Design the output member of a hobby servo, 200,000 a year, which turns 90 degrees each way, stalls at 0.64 N m and takes an 89 N side pull from its arm. From its axis and underside: an 11-tooth pinion (module 0.5, shift +0.25) drives it 11.3 mm away up to height 6.4, where a 15.6 mm wheel on the same axis begins; the wheel room is 18.15 mm across; it runs on the outer ring of a 10x2.5 mm bearing at 0 and in the 6 mm bore of another from 10.5 to 13, with 0.3 mm of end float. A 4 mm sensor shaft with flats 2 mm apart enters from below to 6.4 and must follow without play; arms with the standard 25-tooth, 5.9 mm spline engage 3.5 mm below the tip at 18.2, held by a 2.6 mm screw reaching 6.8 mm in. Fixed stops begin at radius 5.8 and height 6.4, their faces 1.2 mm beyond the radii at 97 degrees either side of centre, which points away from the pinion.

Wheel, journal, spline and stop are one injection moulding in PA6-GF30, so no joint has to carry the 0.64 N m.

The 11.3 mm centre distance at module 0.5 gives 34 teeth against the pinion's 11. The face is 5.8 mm wide, 0.6 mm short of the wheel above. The tooth force is 0.64 / 0.0085 = 75 N.

The lower bearing presses into the gear's underside on six crush ribs, so it adds no length. The upper journal is 5.98 mm and slips into its bearing; its shoulder at 10.2 leaves the 0.3 mm of float.

The sensor's slot is 2.05 mm wide, with ribs that narrow it to 1.92 mm and pinch the flats. From the tip, an 8 mm deep pilot takes the screw. Round it, the spline's 5.4 mm root sees about 21 MPa in torsion at stall.

The lug is 2.4 mm wide, which suits the stop faces, and reaches radius 7.7, so it overlaps the stops by 1.9 mm.

CAD program (build123d, mm):

```python
"""Output gear."""

from math import atan2, cos, degrees, hypot, pi, radians, sin, sqrt, tan
from typing import NamedTuple
from build123d import *

class Teeth(NamedTuple):
    count: int
    module: float
    shift: float  # in modules
    thinning: float  # in modules
    tip_d: float
    form_d: float = 0  # where the flank runs into the round root, if that is above the base circle


DRAFT = 0.5
EDGE_R = 0.5
DECK = 21.2
PRESSURE_ANGLE = 20
OUTPUT_WHEEL = Teeth(34, 0.5, -0.15, 0.03, 17.75, 16.08)
FIRST_WHEEL_W = 1
SECOND_WHEEL_W = 1.7
OUTPUT_WHEEL_W = 5.8
END_PLAY = 0.1
WHEEL_GAP = 0.6
FIRST_Z = DECK + 0.5  # DECK and the constants in _Z, _TOP and _TIP count from the servo's floor, not from the gear's underside
SECOND_Z = FIRST_Z + FIRST_WHEEL_W + WHEEL_GAP
THIRD_Z = OUTPUT_Z = SECOND_Z + SECOND_WHEEL_W + WHEEL_GAP
BEARING_PRESS = 0.02
BEARING_SLIP = 0.02
CRUSH = 0.1
CRUSH_RIB_R = 0.25
BEARING_RIBS = 6
LEAD_IN = 0.3
BEARING_BORE = 6
BEARING_D = 10
BEARING_W = 2.5
BEARING_RELIEF = 8.4
HUB_D, UPPER_BEARING_Z, OUTPUT_FLOAT = 6.6, 36.1, 0.3
LUG_R = 7.7
LUG_W = 2.4
LUG_H = 2.8
SPLINE_TEETH, SPLINE_D, SPLINE_ROOT_D, SPLINE_L, SPLINE_TIP = 25, 5.9, 5.4, 4, 43.8  # 25T servo spline
HORN_PILOT_D, HORN_PILOT_DEPTH = 2.2, 8
POT_SHAFT_D = 4
POT_FLATS = 2
POT_SLOT_PLAY = 0.05
POT_SLOT_TOP = 32.5
POT_PINCH = 0.08
POT_RIB_PITCH = 2.6


def polar(radius, angle):
    return radius * cos(radians(angle)), radius * sin(radians(angle))


def at_height(z):
    return Plane.XY.offset(z)


def extrude_drafted(amount, draft_angle, mode=Mode.ADD, end_r=0):
    """Extrudes the last sketch along z and drafts its walls; a positive angle narrows it away from the sketch. end_r rounds the far edge."""
    for prism in extrude(amount=amount, mode=Mode.PRIVATE).solids():
        start, *walls, _ = prism.faces().sort_by(Axis.Z, reverse=amount < 0)
        drafted = prism.draft(walls, Plane(start.center(), z_dir=(0, 0, amount)), draft_angle)
        if end_r:
            drafted = drafted.fillet(end_r, drafted.edges().group_by(Axis.Z, reverse=amount < 0)[-1])
        add(drafted, mode=mode)


def crush_ribs(crest_d, count, y, bottom, top, first=90):
    """Round ribs along an upright bore, with their crests on crest_d; one lies at the angle first."""
    with BuildSketch(at_height(bottom), mode=Mode.PRIVATE) as ribs:
        with Locations((0, y)):
            with PolarLocations(crest_d / 2 + CRUSH_RIB_R, count, start_angle=first):
                Circle(CRUSH_RIB_R)
    extrude(ribs.sketch, amount=top - bottom)


def toothed(teeth, first):
    """Involute teeth, with one arc that is tangent to both flanks as each root; the first tooth points along the angle first."""
    pressure, step = radians(PRESSURE_ANGLE), 360 / teeth.count
    base_r, tip_r = teeth.module * teeth.count / 2 * cos(pressure), teeth.tip_d / 2
    at_base = (pi / 2 + 2 * teeth.shift * tan(pressure) - teeth.thinning) / teeth.count + tan(pressure) - pressure
    form_roll, tip_roll = (sqrt(max(r / base_r, 1) ** 2 - 1) for r in (teeth.form_d / 2, tip_r))
    rolls = (form_roll + (tip_roll - form_roll) * k for k in (0, 0.35, 0.6, 0.8, 1))
    flank = [(base_r * hypot(1, roll), degrees(at_base - roll + atan2(roll, 1))) for roll in rolls]
    at_root = pi / teeth.count - at_base + form_roll
    root_r = base_r * (1 / cos(at_root) - tan(at_root) + form_roll)
    with BuildSketch(mode=Mode.PRIVATE) as outline:
        with BuildLine():
            for middle in (first + k * step for k in range(teeth.count)):
                rise = [polar(r, middle - half) for r, half in flank]
                fall = [polar(r, middle + half) for r, half in reversed(flank)]
                Spline(*rise)
                ThreePointArc(rise[-1], polar(tip_r, middle), fall[0])
                Spline(*fall)
                ThreePointArc(fall[-1], polar(root_r, middle + step / 2), polar(flank[0][0], middle + step - flank[0][1]))
        make_face()
    return outline.sketch


def gap_toward(teeth, angle):
    return toothed(teeth, angle + 180 / teeth.count)


def serrated(play=0):
    """The 25T spline, with flat crests and roots."""
    step = 360 / SPLINE_TEETH
    tooth = [(SPLINE_ROOT_D, -0.4), (SPLINE_D, -0.1), (SPLINE_D, 0.1), (SPLINE_ROOT_D, 0.4)]
    with BuildSketch(mode=Mode.PRIVATE) as outline:
        Polygon(*[polar((d + play) / 2, 90 + (k + part) * step) for k in range(SPLINE_TEETH) for d, part in tooth], align=None)
    return outline.sketch


shoulder, tip, slot_top = UPPER_BEARING_Z - OUTPUT_FLOAT - OUTPUT_Z, SPLINE_TIP - OUTPUT_Z, POT_SLOT_TOP - OUTPUT_Z
journal_r, seat_r = (BEARING_BORE - BEARING_SLIP) / 2, (BEARING_D - BEARING_PRESS) / 2
with BuildPart() as gear:
    # Spline, with a lead-in for the horn
    with BuildSketch(at_height(tip - SPLINE_L)):
        add(serrated())
    extrude(amount=SPLINE_L)
    with BuildSketch(Plane.XZ):
        Polygon((SPLINE_ROOT_D / 2 - END_PLAY, tip), (SPLINE_D / 2 + END_PLAY, tip), (SPLINE_D / 2 + END_PLAY, tip - EDGE_R), align=None)
    revolve(axis=Axis.Z, mode=Mode.SUBTRACT)
    # Journal, hub, wheel and stop lug
    with BuildSketch(Plane.XZ):
        Polygon((0, OUTPUT_WHEEL_W), (HUB_D / 2 + 0.04, OUTPUT_WHEEL_W), (HUB_D / 2, shoulder), (journal_r, shoulder), (journal_r, shoulder + BEARING_W),
                (SPLINE_D / 2 + 0.02, tip - SPLINE_L), (0, tip - SPLINE_L), align=None)
    revolve(axis=Axis.Z)
    with BuildSketch():
        add(gap_toward(OUTPUT_WHEEL, -90))
    extrude(amount=OUTPUT_WHEEL_W)
    with BuildSketch(at_height(OUTPUT_WHEEL_W)):
        Rectangle(LUG_W, LUG_R, align=(Align.CENTER, Align.MIN))
    extrude_drafted(LUG_H, DRAFT)
    # Seat of the lower bearing, slot for the potentiometer and pilot for the horn screw
    with BuildSketch(Plane.XZ):
        Polygon((0, 0), (seat_r + LEAD_IN, 0), (seat_r, LEAD_IN), (seat_r, BEARING_W), (BEARING_RELIEF / 2, BEARING_W),
                (BEARING_RELIEF / 2, BEARING_W + 2 * END_PLAY), (0, BEARING_W + 2 * END_PLAY), align=None)
    revolve(axis=Axis.Z, mode=Mode.SUBTRACT)
    crush_ribs(BEARING_D - CRUSH, BEARING_RIBS, 0, LEAD_IN + END_PLAY, BEARING_W)
    with BuildSketch(at_height(BEARING_W)):
        Circle(POT_SHAFT_D / 2 + 2 * POT_SLOT_PLAY)
        Rectangle(POT_FLATS + POT_SLOT_PLAY, BEARING_D, mode=Mode.INTERSECT)
    extrude(amount=slot_top - BEARING_W, mode=Mode.SUBTRACT)
    with BuildSketch(at_height(slot_top)):  # ribs pinch the flats, so that the feedback has no lost motion
        with GridLocations(POT_FLATS - POT_PINCH + 2 * CRUSH_RIB_R, POT_RIB_PITCH, 2, 2):
            Circle(CRUSH_RIB_R)
    extrude(amount=BEARING_W + 2 * END_PLAY + LEAD_IN - slot_top)
    with BuildSketch(at_height(tip)):
        Circle(HORN_PILOT_D / 2 + 0.03)
    extrude_drafted(-HORN_PILOT_DEPTH, DRAFT, mode=Mode.SUBTRACT)

result = gear.part
```
